The electronics housing on top of a drone needs a removable roof against sun and drizzle. Seen from the frame's centre, with the nose toward -y, the housing's rim is level out to x ±74 mm and falls at 12° beyond that. It is 134 mm wide from y 20 to 80 and 218 mm wide from there to 160. Ahead of y 20 the housing drops to a lower cover, 20 mm under the rim and reaching to y -70, which should be shaded too. Threaded M3 inserts sit in the rim's plane at (±62, 24) and (±62, 155). An antenna post of 32 mm diameter stands at y -214. Expect rotor wash and 15 g landings, on 200 aircraft a year.

A roof with two straight folds doesn't need a mould, and 200 a year wouldn't earn one. I cut it from 2 mm ASA sheet, which stands sunlight, and bend it hot.

The middle is flat and rests on the rim, and both wings fall at 12°, 0.3 mm above the housing's sloping walls. The wings are 33 mm wide over the rear block, which brings the roof to 218 mm, flush with its sides. Forward of y 80 they taper to 11 mm, since the housing is narrower there.

The front edge lies at y -92, so the roof overhangs the lower cover by 22 mm and leaves an air gap above it. That makes 112 mm with no wall underneath. The folds run the whole length and stiffen this part against rotor wash. A 10 mm bend radius is gentle on the plastic, and a 6 mm notch relieves the front end of each fold. The four screw holes are 3.6 mm, which allows for some error in the places of the inserts. They lie in the flat middle, so the hot bends don't shift them; the gap under the wings takes up about half a degree of error there.

CAD program (build123d, mm):

```python
"""Lid. A flat roof between two wings that fall away; z = 0 is its underside."""

from build123d import *

CLEAR = {2: 2.4, 3: 3.4, 4: 4.5}  # clearance holes by thread
REAR_FRONT = 80
REAR_BACK = 160
LID_BOSSES = [(s * 62, y) for s in (1, -1) for y in (24, 155)]
LID_T, LID_FLAT, LID_BEND_R, LID_SLOPE, LID_NOTCH = 2, 148, 10, 12, (6, 6)
LID_FRONT, LID_BACK, WING_FRONT, WING_REAR, WING_FULL = -92, REAR_BACK, 11, 33, REAR_FRONT  # flush with the rear block
UP = (Align.CENTER, Align.CENTER, Align.MIN)


def span(x0, x1, y0, y1):
    return [(x0, y0), (x1, y0), (x1, y1), (x0, y1)]


def lid_wing():
    """One wing, flat, from the end of its bend."""
    with BuildSketch() as wing:
        Polygon((0, LID_FRONT), (WING_FRONT, LID_FRONT), (WING_REAR, WING_FULL), (WING_REAR, LID_BACK), (0, LID_BACK), align=None)
        fillet([v for v in wing.vertices() if v.X > 1], 3)
    return wing.sketch


LID_BEND_X = LID_FLAT / 2 + 0.5

hinge = Axis((LID_BEND_X, 0, -LID_BEND_R), (0, 1, 0))
with BuildPart() as lid:
    with BuildSketch():
        Polygon(*span(0, LID_BEND_X, LID_FRONT, LID_BACK), align=None)
    extrude(amount=LID_T)
    revolve(lid.faces().sort_by(Axis.X)[-1], hinge, LID_SLOPE)
    extrude((Pos(LID_BEND_X, 0) * lid_wing()).rotate(hinge, LID_SLOPE), amount=LID_T)
    with Locations((LID_BEND_X, LID_FRONT, 0)):  # at the front of the fold
        Box(LID_NOTCH[0], 2 * LID_NOTCH[1], 4 * LID_T, mode=Mode.SUBTRACT)
    mirror(about=Plane.YZ)
    with Locations(*LID_BOSSES):
        Cylinder(CLEAR[3] / 2 + 0.1, LID_T, align=UP, mode=Mode.SUBTRACT)

result = lid.part
```
